- A thumb catch in the foot of an instrument's removable carrying handle. It stops the handle from sliding off its stud until it is pushed aside.
- Datum: the stud's axis and the top of the steel sole that hooks under its head. x points outward, the way the handle comes off; y is the catch's travel, z up.
- Stud head: 9 mm across, z 0.1 to 2.9.
- The catch runs between a plastic wall at x 2.8 and a steel plate at x 5.6. Below z 21.4 the wall curves away toward the grip; at the window's lower edge it stands at x 2.6.
- Window in that wall for the thumb, on the grip's side: y -7.1 to 14.1, z 19.5 to 28.7.
- Return spring: 2.6 mm across, at x 4.2, z 26.1, from y 3 to a fixed seat at y 19.4; 0.8 to 2.8 N.
- Travel 7 mm. Load: the instrument's weight along the grip, 57 N. Once the handle has moved 0.4 mm, a steel hook at the grip's other end shares it.
- Outdoors, gloves; 3,000 a year.

Thumb and stud are over 20 mm apart in height, so one moulding joins them: a pad in the window, a flange behind the wall, and an arm down to a toe. PA6-GF30 is stiff and slides well on steel and plastic.

The toe stands on the grip's side of the stud, 0.2 mm from its head, so the handle cannot come off. Pushed 7 mm aside, it clears the head by 0.7 mm. Where the arm joins the flange it is 14 mm wide and, with its draft, 2.56 mm thick on average, because the sloping step in its outer face lies as low as z 8.6 to 10.6. With the step 2 mm higher, only 1.17 mm is left there, and the full 57 N acts 10 mm below it: 57 × 10 / (14 × 1.17² / 6) = 178 MPa. Moist PA6-GF30 bears only about 110 MPa, so such an arm cannot hold the instrument alone if the hook is open. With the low step, the highest stress is in the flange at the window's lower edge, 18 mm above the load: 57 × 18 / (14 × 2.4² / 6) = 76 MPa. The hook takes the load first: it acts after 0.4 mm, while the catch leans back freely and bears only once the handle has moved 0.2 + 1 = 1.2 mm. So the arm must carry the 57 N when the hook is open, and this has to be tested.

The flange is 2.55 mm thick in a gap of 2.8 mm, so the catch runs freely. It can lean by about 2°, as the wall curves away below; the toe then moves back by about 1 mm, but still stands behind the head. A channel between two cheeks holds the spring. The pad is 14 mm long, which lets it travel 7 mm within the window, and three ribs keep the thumb from slipping. A pocket behind its face is there to avoid a sink mark. It is 12 mm deep and leaves a 2 mm wall at its end; a pocket of 9 mm leaves 5 mm of the pad solid, 7 mm thick. The 4 mm of plastic behind the pocket can sink only out of sight.

The part in build123d (millimetres):

```python
"""Handle slide. Thumb pad, flange and the toe that stands behind the stud.

The brief's datum lies at x 55, y 0, z 284.9 here; the axes point the same way.
"""

import math
from build123d import *

def slope(angle):
    return math.tan(math.radians(angle))


STUD_X = 55
FOOT_BRACKET_X = 60.6
BRACKET_T = 1.9
SLIDE_SPRING_Y = 3
SLIDE_SPRING_Z = 311
SLIDE_Z = 308
SLIDE_H = 11
SLIDE_HALF = 7
THUMB_RIBS_Y, THUMB_RIB_Z = (-5, -2.6, -0.2), (305.8, 312.2)
FOOT_SOLE_Z = 283


def across(x):
    """The plane at x, with y and z as its axes."""
    return Plane.YZ.offset(x)


def facing(y):
    """The plane at y, with x and z as its axes; its normal points to the front."""
    return Plane.XZ.offset(-y)


def turning(points):
    return 1 if sum(p[0] * q[1] - q[0] * p[1] for p, q in zip(points, [*points[1:], points[0]])) > 0 else -1


def outline(points, plane=Plane.XY):
    """A sketch through the corners (u, v) or (u, v, radius)."""
    points, runs = list(points)[::turning(points)], []
    for before, here, after in zip(points[-1:] + points[:-1], points, points[1:] + points[:1]):
        p, radius = Vector(*here[:2]), here[2] if len(here) > 2 else 0
        a, b = (Vector(*before[:2]) - p).normalized(), (Vector(*after[:2]) - p).normalized()
        half = math.radians(a.get_angle(b)) / 2
        reach = radius / math.tan(half)
        runs.append((p + a * reach, p + (a + b).normalized() * (radius / math.sin(half) - radius), p + b * reach) if radius else (p,))
    edges = []
    for run, following in zip(runs, runs[1:] + runs[:1]):
        edges += [Edge.make_three_point_arc(*run)] if len(run) > 1 else []
        edges += [Edge.make_line(run[-1], following[0])] if (run[-1] - following[0]).length > 1e-6 else []
    return plane * Face(Wire(edges))


def inset(points, by):
    """The same corners with every side moved inward."""
    way, moved = turning(points), []
    for before, here, after in zip([points[-1], *points[:-1]], points, [*points[1:], points[0]]):
        p = Vector(*here[:2])
        a, b = (p - Vector(*before[:2])).normalized(), (Vector(*after[:2]) - p).normalized()
        q = p + Vector(-a.Y - b.Y, a.X + b.X) * (way * by / (1 + a.dot(b)))
        convex = 1 if a.cross(b).Z * way > 0 else -1
        moved.append((q.X, q.Y, max(here[2] - convex * by, 0.3)) if len(here) > 2 and here[2] else (q.X, q.Y))
    return moved


def oblong(u0, u1, v0, v1, radius=0):
    return [(u0, v0, radius), (u1, v0, radius), (u1, v1, radius), (u0, v1, radius)]


def centred(at, size, radius=0):
    return oblong(at[0] - size[0] / 2, at[0] + size[0] / 2, at[1] - size[1] / 2, at[1] + size[1] / 2, radius)


def drafted(points, plane, depth, draft):
    """An extrusion from the plane that narrows by the draft angle; a negative depth goes against the normal."""
    return Solid.make_loft([outline(points, plane).outer_wire(), outline(inset(points, abs(depth) * slope(draft)), plane.offset(depth)).outer_wire()], ruled=True)


FOOT_WALL_X = 57.8


def spring_channel():
    return drafted(centred((59.3, SLIDE_SPRING_Z), (3.2, 2.7)), facing(SLIDE_SPRING_Y), -11, -2.5)


low, high, back = SLIDE_Z - SLIDE_H / 2 + 2, SLIDE_Z + SLIDE_H / 2, FOOT_BRACKET_X - 0.15
body = [(53.4, low, 0.8), (FOOT_WALL_X + 0.1, low), (FOOT_WALL_X + 0.1, 297, 1), (55, 294, 1), (46.5, 292.5, 1), (46.5, 289), (back - 2.2, 289), (back - 2.2, 293.5), (back, 295.5), (back, high + 2.5), (FOOT_WALL_X + 0.1, high + 2.5), (FOOT_WALL_X + 0.1, high), (53.8, high, 0.8)]
with BuildPart() as slide:
    add(drafted(body, facing(SLIDE_HALF), 2 * SLIDE_HALF, 0.5))
    add(drafted(oblong(46.7, STUD_X - 4.7, FOOT_SOLE_Z + BRACKET_T + 0.2, 290), facing(SLIDE_HALF), SLIDE_HALF + 1.8, 0.5))
    add(drafted(oblong(FOOT_WALL_X + 0.1, back, SLIDE_SPRING_Z - 2.8, SLIDE_SPRING_Z + 2.8), facing(SLIDE_HALF), -5, 0.5))  # cheeks of the spring
    add([drafted(oblong(y - 0.7, y + 0.7, *THUMB_RIB_Z, 0.6), across(54.2), -1.2, 8) for y in THUMB_RIBS_Y])
    add(spring_channel(), mode=Mode.SUBTRACT)
    add(drafted(oblong(54.9, 56.4, low + 2, high - 2, 0.5), facing(SLIDE_HALF), 2 * SLIDE_HALF - 2, 1), mode=Mode.SUBTRACT)  # pocket, with an end wall of 2

result = slide.part
```
